Under each front rotor of a small outdoor drone, a hollow limb curls down into a leg, and this part closes the open underside and the inside of the curl; 300 are needed a year. With x outboard from the rotor axis and z up from the floor, the opening's middle line runs through (0, 101.5), (39, 66) and (-33, 3) mm and narrows from 70 mm wide at x = -64 to 29 mm at the toe, with two bosses for 2.2 mm screws at x = -44, 18 mm to each side, facing down at z = 98, and a 3.6 mm hole on the middle line at z = 43 that points outboard and 20 degrees up. A motor bell of 33 mm diameter turns on the axis with its underside at z = 93.9 and its nut and shaft reaching z = 91.9; it is also a fan that pulls cooling air down through the motor and throws it out round its rim. Two ribs in the limb, 18.7 mm to each side of the axis, and a wall between them 20.5 mm outboard reach down to 0.6 mm from the cover's inside, and close the room round the bell on all sides but the inboard one.

The shape is doubly curved, with a duct and a peg inside, so I sinter it in PA12, which needs no tool. The wall is 1.1 mm, as it carries only itself.

A 3 mm peg enters the hole in the leg. The cover slides in along the same 20 degree slope, and two screws at the inboard end finish the job, so the curl needs no screw.

Air sets the openings. Six slots of 22 x 2.2 mm, centred 41 mm inboard, let it in. A ring between radii 11.5 and 17.7 mm, crossed by six 2 mm spokes, lets it out below the bell's rim. Between the two stands a curved shroud up to z = 97.5, which keeps the warm outflow from being drawn in again. A 9 mm hole in the middle gives the turning nut and shaft end their room.

The model, in CadQuery:

```python
"""Front motor cover."""

import math
import cadquery as cq

HALF_SPAN, SWEEP = 280, 60
CENTRE_X = -HALF_SPAN / math.tan(math.radians(SWEEP))
ARM_REACH = HALF_SPAN / math.sin(math.radians(SWEEP))
RIM_Z, RIM = 102, 4  # middle and height of the band round the outline
ARM_JOINT = 64  # the legs begin this far inboard of the rotor axes
NOSE_REACH, WAIST_REACH = 124, 104  # the drone is a Y of three limbs: from its middle to the edge between two of them
ARM_FRONT_EDGE = [(130, 65), (175, 49), (225, 39), (275, 33.5), (325, 30)]
ARM_REAR_EDGE = [(115, 62.5), (175, 47.5), (225, 39), (275, 33.5), (325, 30)]
TAIL_EDGE = [(120, 60), (200, 43.5), (290, 35.5), (380, 32), (490, 30)]
BACK_LINE = [(-46, 115), (-60, 130), (-85, 146), (-145, 160), (-200, 158), (-300, 146), (-420, 134), (-540, 124)]  # (x, z)
BELLY_LINE = [(-46, 73), (-60, 52), (-85, 36), (-135, 27), (-200, 32), (-300, 48), (-420, 69), (-540, 84)]
HUMP_WIDTH = {1: 72, -1: 68}  # where the hump of back and belly has sunk to about a quarter, on its way out into the limbs
ARM_CROWN = {1: 3.3, -1: 3.1}  # fullness of the limbs above and below the rim
EDGE_ROUND = 2.5
LAP_INSET = 3.4  # what stands inside a leg keeps at least this far from its edges
FRONT_LEG = [(-35, 102, 32, 8.8, 8.8, 0.05), (0, 101.5, 29.5, 8, 8.5, 0.15), (21, 97, 28, 8, 6.5, 0.15), (35, 84, 26, 8, 3.5, 0.1),
             (39, 66, 24.5, 7.5, 2, 0), (27, 42, 22, 5, 1.6, 0), (-2, 19, 18.5, 2.8, 1.5, 0), (-33, 2.8, 14.5, 1, 1.5, 0)]
LEG_WALL = 1.5
TOE_RIM = 2.6
TOE_ROUND = 5
COVER_WALL, COVER_LIP, COVER_INSET = 1.1, 1.3, 0.8
COVER_WAY = 20  # a motor cover slides into its curl at this slope
COVER_SCREW = (-44, 18, 98)  # outboard, across, z of the joint face
PEG_D, PEG_Z = 3, 43  # holds the cover's foot
LAP = 12
RIB = 1.2
TAP_CLEAR = 2.7
TAP_BOSS = 6
OUTLET_R, OUTLETS, SHROUD_TOP = (11.5, 17.7), 6, 97.5  # the fan blows out round the bell's rim; a shroud parts this from the inlet
INLET_SLOTS, INLET_SLOT, INLET_SLOT_X = 6, (22, 2.2), -41


def curve(table):
    """A fair curve through (x, value) rows; it runs straight on past its ends."""
    xs, ys = zip(*sorted(table))
    h = [b - a for a, b in zip(xs, xs[1:])]
    rate = [(b - a) / d for a, b, d in zip(ys, ys[1:], h)]
    bend = [0.0] * len(xs)
    for _ in range(40):
        for k in range(1, len(h)):
            bend[k] = (6 * (rate[k] - rate[k - 1]) - h[k - 1] * bend[k - 1] - h[k] * bend[k + 1]) / (2 * (h[k - 1] + h[k]))

    def value(x):
        k = min(max(sum(a <= x for a in xs) - 1, 0), len(h) - 1)
        t = min(max(x - xs[k], 0), h[k])
        slope, change = rate[k] - h[k] * (2 * bend[k] + bend[k + 1]) / 6, (bend[k + 1] - bend[k]) / h[k]
        return ys[k] + t * (slope + t * (bend[k] / 2 + t * change / 6)) + (x - xs[k] - t) * (slope + t * (bend[k] + t * change / 2))

    return value


def turned(a, b, angle):
    c, s = math.cos(math.radians(angle)), math.sin(math.radians(angle))
    return a * c - b * s, a * s + b * c


def plan(heading, r, across=0.0):
    """x and y of a point that lies r along a limb, and across to its left."""
    a, b = turned(r, across, heading)
    return CENTRE_X + a, b


def edge_line(right, reach, left):
    """The edge between two limbs, as its reach from the middle of the Y over the distance along it."""
    rows = [turned(r, w, -SWEEP) for r, w in right] + [(reach, 0)] + [turned(r, -w, SWEEP) for r, w in left]
    return curve([(along, out) for out, along in rows])


FRONT_LINE = edge_line(ARM_FRONT_EDGE, NOSE_REACH, ARM_FRONT_EDGE)
WAIST_LINE = edge_line(ARM_REAR_EDGE, WAIST_REACH, TAIL_EDGE)


def margins(x, y):
    """How far a point of the plan lies inside the front, left and right edges."""
    waists = [turned(x - CENTRE_X, side * y, -2 * SWEEP) for side in (1, -1)]
    return [FRONT_LINE(y) - (x - CENTRE_X), *(WAIST_LINE(along) - reach for reach, along in waists)]


def swell(x, y):
    """Zero on the outline, and a lens across each limb."""
    a, b, c = margins(x, y)
    return math.sqrt(max(a * b * c / (a * b + b * c + c * a) + EDGE_ROUND, 0)) - math.sqrt(EDGE_ROUND)


HUMP = {side: curve([(x, (side * (z - RIM_Z) - RIM / 2) / swell(x, 0) - ARM_CROWN[side]) for x, z in line])
        for side, line in ((1, BACK_LINE), (-1, BELLY_LINE))}


def skin(x, y, side):
    """Height of the upper (side 1) or lower (side -1) skin."""
    t = (y / HUMP_WIDTH[side]) ** 2
    return RIM_Z + side * (RIM / 2 + swell(x, y) * (ARM_CROWN[side] + HUMP[side](x) * math.exp(-0.5 * t - 0.8 * t * t)))


def edge_across(heading, r, hand):
    """Where the outline lies to one hand of a limb's axis."""
    inside, outside = 0.0, hand * 130.0
    for _ in range(42):
        middle = (inside + outside) / 2
        inside, outside = (middle, outside) if min(margins(*plan(heading, r, middle))) > 0 else (inside, middle)
    return inside


ACROSS = [0, 0.1, 0.2, 0.31, 0.42, 0.53, 0.64, 0.74, 0.83, 0.9, 0.95, 0.98, 1]
SHELL_ENDS = {SWEEP: ARM_REACH - ARM_JOINT}


def smooth(points):
    return cq.Edge.makeSpline(points, parameters=list(range(len(points))))


class Leg:
    """A leg's surfaces, about its rotor axis: x runs outboard, z from the floor, and run is measured along the rim from the shell's end."""

    def __init__(self, heading, joint, rows):
        reach, first = SHELL_ENDS[heading], []
        for step in (-LAP, 0, LAP):
            x, y = plan(heading, reach + step)
            first.append((step - joint, RIM_Z, edge_across(heading, reach + step, 1), skin(x, y, 1) - RIM_Z - RIM / 2, RIM_Z - RIM / 2 - skin(x, y, -1), 0))
        rows, runs = first + rows, [-LAP]
        for a, b in zip(rows, rows[1:]):
            runs.append(runs[-1] + math.dist(a[:2], b[:2]))
        self.length = runs[-1]
        self.x, self.z, self.half, outside, inside, self.shoulder = (curve(list(zip(runs, column))) for column in zip(*rows))
        self.crown = {1: outside, -1: inside}
        self.lens = {side: curve({u: (side * (skin(*plan(heading, reach, abs(u) * self.half(0)), side) - RIM_Z) - RIM / 2) / self.crown[side](0)
                                  for t in ACROSS for u in (t, -t)}.items()) for side in (1, -1)}
        peg_run = min((k / 4 for k in range(4 * round(self.length))), key=lambda run: abs(self.z(run) - PEG_Z))
        along, rise = turned(1, 0, COVER_WAY)
        self.peg = cq.Plane(origin=(self.x(peg_run), 0, self.z(peg_run)), normal=(along, 0, rise))

    def band(self, run):
        """Half the height of the rim band, which thins toward the toe."""
        return (RIM - (RIM - TOE_RIM) * max(1 - (self.length - run) / 90, 0) ** 2) / 2

    def at(self, run, across, out):
        way = cq.Vector(self.x(run + 0.1) - self.x(run), 0, (self.z(run + 0.1) - self.z(run)) * min(max(run - 4, 0) / 26, 1)).normalized()
        return cq.Vector(self.x(run) - out * way.z, across, self.z(run) + out * way.x)

    def width(self, run):
        return self.half(run) - TOE_ROUND * max(1 - (self.length - run) / 10, 0) ** 3

    def ribs(self, run, side, depth, inset, lip=0.0):
        """Left and right rows of points on the outer (side 1) or inner face of the leg; lip is the height of a cover's edge."""
        half = self.width(run) - (COVER_INSET if lip else 0)
        height = lambda v: lip + (self.crown[side](run) - lip) * self.lens[side](v / half) * (1 + self.shoulder(run) * (v / half) ** 2)
        row = [(v, height(v) - depth * math.hypot(1, (height(v) - height(v - 0.01)) / 0.01)) for v in (u * (self.width(run) - inset) for u in ACROSS)]
        return [[self.at(run, hand * v, side * (self.band(run) + h)) for v, h in row] for hand in (1, -1)]

    def loft(self, section_at, start, end):
        toe = [self.length - d for d in (10, 7, 4.5, 2.5, 1, 0) if self.length - d <= end]
        last = toe[0] if toe else end
        count = max(round((last - start) / 6), 3)
        return cq.Solid.makeLoft([section_at(run) for run in [start + (last - start) * k / count for k in range(count + 1)] + toe[1:]])

    def room(self, above, below, inset, start, end, lip=0.0):
        """What lies so deep inside the outer and the inner face."""
        def section_at(run):
            top, low = ((right[:0:-1] + left) for left, right in (self.ribs(run, 1, above, inset), self.ribs(run, -1, below, inset, lip)))
            return cq.Wire.assembleEdges([smooth(top), cq.Edge.makeLine(top[-1], low[-1]), smooth(low[::-1]), cq.Edge.makeLine(low[0], top[0])])

        return self.loft(section_at, start, end)

    def cover(self):
        """The dark wall that closes the pod and the curl."""
        def section_at(run):
            outer, inner = ((right[:0:-1] + left) for left, right in (self.ribs(run, -1, 0, COVER_INSET, COVER_LIP), self.ribs(run, -1, COVER_WALL, COVER_INSET + 1.6, COVER_LIP)))
            left, right = ([outer[k], self.at(run, outer[k].y, -self.band(run) - 0.1), inner[k]] for k in (-1, 0))
            lines = [[cq.Edge.makeLine(p, q) for p, q in zip(corners, corners[1:])] for corners in (left, right[::-1])]
            return cq.Wire.assembleEdges([smooth(outer), *lines[0], smooth(inner[::-1]), *lines[1]])

        return self.loft(section_at, 0.3, self.length)


FRONT = Leg(SWEEP, ARM_JOINT, FRONT_LEG)


def cover_body(leg, vents, shroud):
    screw_x, screw_y, screw_z = COVER_SCREW
    screws = cq.Workplane("XY", origin=(0, 0, 80)).pushPoints([(screw_x, side * screw_y) for side in (1, -1)])
    peg = cq.Workplane(leg.peg).workplane(offset=-12).circle(PEG_D / 2).extrude(18)
    inside = (
        screws.circle((TAP_BOSS + 1) / 2).extrude(screw_z - 80)
        .union(peg)
        .union(shroud)
        .intersect(leg.room(LEG_WALL, COVER_WALL / 2, LAP_INSET + 0.6, 2, leg.length - 12, COVER_LIP))
    )
    return (
        cq.Workplane(obj=leg.cover())
        .union(inside)
        .cut(screws.circle(4.7 / 2).extrude(screw_z - 1.5 - 80, combine=False))
        .cut(screws.circle(TAP_CLEAR / 2).extrude(screw_z + 1 - 80, combine=False))
        .cut(vents)
    )


def make_front_motor_cover():
    inner, outer = OUTLET_R
    base = cq.Workplane("XY", origin=(0, 0, 80))
    spokes = base.polarArray(outer, 0, 360, OUTLETS).rect(outer, 2).extrude(20)
    nut_room = base.circle(4.5).extrude(20)  # room for the bell's nut
    slots = (
        base.center(INLET_SLOT_X, 0)
        .rarray(1, 2 * INLET_SLOT[1], 1, INLET_SLOTS)
        .slot2D(*INLET_SLOT)
        .extrude(20)
    )
    vents = base.circle(outer).circle(inner).extrude(20).cut(spokes).union(nut_room).union(slots)
    shroud = (
        base.circle(outer + 0.2 + RIB).circle(outer + 0.2).extrude(SHROUD_TOP - 80)
        .intersect(cq.Workplane("XY").box(24, 40, 50, centered=False).translate((-30, -20, 80)))
    )
    return cover_body(FRONT, vents, shroud)


result = make_front_motor_cover()
```
